A welding robot stands on a steel column in the middle of a tubular base frame. This part joins the column to the frame. Datum: the column's axis, at the frame's top face.
- Column above: square steel tube, 300 x 300 x 8 mm, sides along x and y.
- Frame below, all tops level: two steel tubes along y with their inner edges at x = ±206, and two 100 mm wide tubes along x, centred at y = ±150.
- The floor plate around it leaves an opening of 524 (x) by 424 (y).
- The robot puts 1.6 kN down, 1,500 N m of tipping and 660 N m of twist into the column at its peaks.
- The column is washed and coated after it is joined, and must drain at the bottom.
- 150 a year.

The column's walls have to pass their load into four tubes, and two of those walls cross the open gap between the cross tubes. A flat plate bridges that gap. Everything around it is weldable steel that won't come apart again, so I weld it above and below and need no bolt holes. S235 plate, laser-cut, needs no other step before welding.

At 500 x 400 mm it laps each long tube by 250 - 206 = 44 mm and covers the full width of both cross tubes. That leaves 12 mm to the floor plate all round: room for a fillet weld on each long tube, and for a weld into the rounded edge of each cross tube, where the plate ends flush. The tipping moment comes down as 1,500 / 0.3 = 5 kN at each of two opposite walls, which is little for 20 mm plate; the thickness is there for stiffness under the arm. A 120 mm hole in the middle opens into the space between the tubes, so wash water runs out of the column. Corners are rounded to 20 mm.

CAD program (build123d, mm):

```python
"""Pedestal foot. Welded straight onto both fork tubes and two cross rails."""

from build123d import *

ADD = Mode.ADD
WAYS = {"+X": (1, 0, 0), "-X": (-1, 0, 0), "+Y": (0, 1, 0), "-Y": (0, -1, 0), "+Z": (0, 0, 1), "-Z": (0, 0, -1)}


def both(size, centre=0):
    return (centre - size, centre + size)


def outline(*corners):
    """A face through corners (u, v) or (u, v, radius)."""
    if sum(a[0] * b[1] - a[1] * b[0] for a, b in zip(corners, corners[1:] + corners[:1])) < 0:
        corners = corners[::-1]
    with BuildSketch() as sketch:
        Polygon(*[c[:2] for c in corners], align=None)
        for corner in corners:
            if len(corner) > 2 and corner[2]:
                fillet(sketch.vertices().sort_by_distance((*corner[:2], 0))[0], corner[2])
    return sketch.sketch.face()


def rect(u0, u1, v0, v1, r=0):
    return outline((u0, v0, r), (u1, v0, r), (u1, v1, r), (u0, v1, r))


def disc(d, at=(0, 0)):
    return Face(Wire.make_circle(d / 2, Plane((*at, 0))))


def station(axis, at):
    """The plane across an axis; its u and v are the other two axes, in the order x, y, z."""
    return {"X": Plane.YZ.offset(at), "Y": Plane.XZ.offset(-at), "Z": Plane.XY.offset(at)}[axis]


def prism(axis, sketches, start, end, mode=ADD):
    sketches = sketches if isinstance(sketches, list) else [sketches]
    add([Solid.extrude(station(axis, start) * s, Vector(WAYS["+" + axis]) * (end - start)) for s in sketches], mode=mode)


PEDESTAL_FOOT = (500, 400)
PEDESTAL_FOOT_T = 20

with BuildPart() as part:
    prism("Z", rect(*both(PEDESTAL_FOOT[0] / 2), *both(PEDESTAL_FOOT[1] / 2), 20) - disc(120), 0, PEDESTAL_FOOT_T)

result = part.part
```
